Protect and finish the front edge of a washbasin top. The edge is raw fibreboard, 16 mm high and 1028 mm long. Each end of the board already carries a 1 mm strip, flush with the front edge, and the ends of those strips should be covered too.

Water runs over this edge every day. People lean on it, wipe it and knock it with rings and bottles. Drawer fronts open just below it, so nothing may hang under the board's lower face. The finished top may be no more than 2 mm deeper for it. The colour is to be black, as a frame to the dark oak decor. 10,000 tops a year.

Raw fibreboard swells when water reaches it, so the edge needs a closed skin, bonded along its whole length. I use black ABS tape, 1 mm thick. It is coloured right through, so a scratch stays black.

The strip is 1030 mm long. It covers the 1028 mm board and the ends of both 1 mm end strips, so from the front one unbroken line shows. The end strips must therefore go on first.

The edge bander glues the tape on with hot melt, wider than the board, and trims it flush to 16 mm. Nothing then hangs below the top, and small errors in board thickness don't matter. The same machine bevels both long outer edges by 0.5 mm. That takes off the sharp corner under a leaning arm and leaves half the tape's thickness at the joint with the board.

CAD program (CadQuery, mm):

```python
"""Top front edging."""

import cadquery as cq

T, EDGING, EDGING_BEVEL = 16, 1, 0.5
TOP_W = 1030


def make_edging(length):
    """ABS tape as it is left on its board: hot-melted on oversize, then trimmed flush and bevelled."""
    return (
        cq.Workplane("XY")
        .box(length, T, EDGING, centered=(True, True, False))
        .faces(">Z")
        .edges("|X")
        .chamfer(EDGING_BEVEL)
    )


result = make_edging(TOP_W)
```
